A spur pinion on a servo's shaft turns the column of a palletizing robot. It slides onto a keyed shaft and needs something at the shaft's end to hold it there.

- Shaft: 42 mm diameter, ending 0.5 mm inside the pinion's face, with an M12 thread 30 mm deep.
- The pinion's keyway reaches 24.3 mm from the axis. The key must not wander out.
- Its teeth have a root diameter of 64.5 mm, and nothing may stand in their way.
- The housing's floor is 24 mm from the pinion's face. The M12 x 30 cap screw, with a head 12 mm high, and its 1 mm ribbed locking washer must fit in that space too.
- Spur teeth give no steady thrust. The drive reverses often, in grease.
- Annual quantity: 150.

A plain thick disc under the screw is enough, since there is no steady thrust. Its diameter lies between two limits: it must cover the keyway, whose corners lie on a 50 mm circle, and stay inside the 64.5 mm tooth roots. I choose 56 mm.

The shaft ends 0.5 mm short, so the disc presses on the pinion and not on the shaft. It has to bridge that gap without dishing, which a thin standard washer would not do well. At 6 mm thick, disc, locking washer and screw head take 6 + 1 + 12 = 19 mm of the 24 available.

The screw must be tightened to 40 N m and no more. That clamps with about 20 kN, from the head's edge at 9 mm radius to the bore's edge at 21 mm, and bends the disc across its diameter with 20 kN x 12 mm / π = 76 N m. The section beside the hole, 42.5 x 6 mm, gives way at 42.5 x 6² / 4 x 305 MPa = 117 N m in normalized C45. At the usual 85 N m for an 8.8 screw, 42 kN would bend it with 160 N m and dish it toward the shaft. With no steady thrust, 20 kN is ample.

The hole is 13.5 mm, normal clearance for M12. About 22 mm of thread remains engaged.

C45 bar is hard enough under the ribbed washer. Turning, drilling and two 0.5 mm edge bevels finish the part, with no tooling to pay for.

CAD program (CadQuery, mm):

```python
"""Large pinion washer."""

import cadquery as cq

CLEARANCE = {3: 3.4, 4: 4.5, 5: 5.5, 6: 6.6, 8: 9, 10: 11, 12: 13.5, 16: 17.5, 20: 22}
BIG_WASHER = (56, 6, 12, 30)  # holds the pinion: diameter, thickness, screw, its length


def ring(outer, bore, length, edge=0.5):
    return (
        cq.Workplane("XY")
        .circle(outer / 2)
        .extrude(length)
        .edges("%CIRCLE")
        .chamfer(edge)
        .faces(">Z")
        .workplane()
        .hole(bore)
    )


def washer(size):
    return ring(size[0], CLEARANCE[size[2]], size[1])


result = washer(BIG_WASHER)
```
